Joins a stepper motor to the bearing bracket of a ball screw, in line. Datum: screw axis at the bracket's face; x across, y toward the motor, z up; millimetres.

- Bracket: spigot 30.97 in diameter, 2 high; M3 screws arriving at x ±16.5, z ±9.5; 3 mm dowel at x 23.
- Motor: NEMA 17 face, pilot 22, M3 on a 31 square, 20 mm shaft. Its screws are driven from the bracket side before this piece is mounted.
- Turning inside: coupling 12 in diameter, y 10.5–24.5; then a cup 30 in diameter, to y 36.3, which goes on from the front. Set screws in both are tightened from the side −x.
- A sensor straddles the cup's rim at x 15. Its board stands at y 18–19.5, x 8–25, with a plug leaving up and outward.
- Base plate at z −23; a sensor strap lies on a flat at z 21, M3 at y 22.
- Motor: 0.27 kg, 0.18 N m. 600 a year.

Motor and screw must share an axis, so the part is turned: the 31 mm bore for the spigot and the 22 mm motor pilot come from one chucking. The 31 mm bore runs on to y 36 and lets the 30 mm cup through.

The length is 40 mm. The cup ends at 36.3 mm and the motor's pilot begins at 38 mm.

Everything inside has to be reached from the side, and the load is only a small motor. So milling opens the tube to two bars, 14 mm wide, between a 7 mm ring and a 4 mm motor flange. Flats at z −22 and +21 clear the base plate by 1 mm and seat the strap.

Three 6 mm holes in the ring pass the driver to the motor's screws. The fourth screw is reached through the corner notch that makes room for the sensor's plug. Aluminium keeps this overhung piece light.

The model, in build123d:

```python
"""Motor adapter. Origin: on the screw's axis, in its front face. A ring and a NEMA 17 flange, joined by a bar above and below."""

from build123d import *

CLEAR = {2: 2.4, 3: 3.4, 4: 4.5}
LEAD_IN = 0.3
DOWEL_PRESS = 2.98
WALL_Y = 45
WALL_T = 13
CROWN = 21
BOSS_D = 31
ADAPTER_L, RING_D, RING_T, MOUNT_D, MOUNT_T = 40, 54, 7, 52, 4
KEEL, BAR_W, WINDOW_H, WINDOW_R, ACCESS_D = 22, 14, 33, 5, 6
ADAPTER_SCREW_X, ADAPTER_SCREW_Z = 16.5, 9.5
ADAPTER_DOWEL_X, RING_NOTCH_X, RING_NOTCH_Z = 23, 11.5, 12.5
MOTOR_HOLES = 31
PILOT_D = 22
ADAPTER_Y = WALL_Y + WALL_T
STRAP_SCREW_Y = (53, 80)
LOW = (Align.CENTER, Align.CENTER, Align.MIN)
SIDES = (-1, 1)
AFT = (0, 1, 0)
ADAPTER_HOLES = [(i * ADAPTER_SCREW_X, k * ADAPTER_SCREW_Z) for i in SIDES for k in SIDES]
MOTOR_SCREWS = [(i * MOTOR_HOLES / 2, k * MOTOR_HOLES / 2) for i in SIDES for k in SIDES]


def across(y):
    """The plane square to the screw at y. Its x and y are the piece's x and z, and it faces the front."""
    return Plane.XZ.offset(-y)


def mouth(at, out):
    """The place of a hole or screw whose mouth or head faces the way out."""
    return Plane(origin=at, z_dir=out).location


gap = ADAPTER_L - RING_T - MOUNT_T
with BuildPart() as adapter:
    with BuildSketch():
        Polygon((BOSS_D / 2 + LEAD_IN, 0), (RING_D / 2, 0), (RING_D / 2, RING_T), (MOUNT_D / 2, RING_T), (MOUNT_D / 2, ADAPTER_L),
                (PILOT_D / 2 + LEAD_IN, ADAPTER_L), (PILOT_D / 2, ADAPTER_L - LEAD_IN), (PILOT_D / 2, RING_T + gap),
                (BOSS_D / 2, RING_T + gap), (BOSS_D / 2, LEAD_IN), align=None)
    revolve(axis=Axis.Y)
    with Locations((0, 0, -KEEL)):
        Box(2 * RING_D, 2 * ADAPTER_L, KEEL + CROWN, align=LOW, mode=Mode.INTERSECT)
    with BuildSketch():
        with Locations(*[(s * (BAR_W + RING_D) / 2, RING_T + gap / 2) for s in SIDES]):
            RectangleRounded(RING_D, gap, WINDOW_R)
    extrude(amount=RING_D, both=True, mode=Mode.SUBTRACT)
    with BuildSketch(Plane.YZ):
        with Locations((RING_T + gap / 2, 0)):
            RectangleRounded(gap, WINDOW_H, WINDOW_R)
    extrude(amount=RING_D, both=True, mode=Mode.SUBTRACT)
    with Locations((RING_NOTCH_X, 0, RING_NOTCH_Z)):  # room for the index board's plug
        Box(RING_D, RING_T + WINDOW_R, CROWN, align=Align.MIN, mode=Mode.SUBTRACT)
    with BuildSketch(across(0)):
        with Locations(*MOTOR_SCREWS[:3]):  # the driver reaches the motor's screws through these
            Circle(ACCESS_D / 2)
        with Locations(*ADAPTER_HOLES):
            Circle(3 / 2)
        with Locations((ADAPTER_DOWEL_X, 0)):
            Circle(DOWEL_PRESS / 2)
    extrude(amount=RING_T, dir=AFT, mode=Mode.SUBTRACT)
    with Locations(*[mouth((x, ADAPTER_L, z), AFT) for x, z in MOTOR_SCREWS]):
        Hole(CLEAR[3] / 2, MOUNT_T)
    with Locations((0, STRAP_SCREW_Y[1] - ADAPTER_Y, CROWN)):
        Hole(3 / 2, CROWN)

result = adapter.part
```
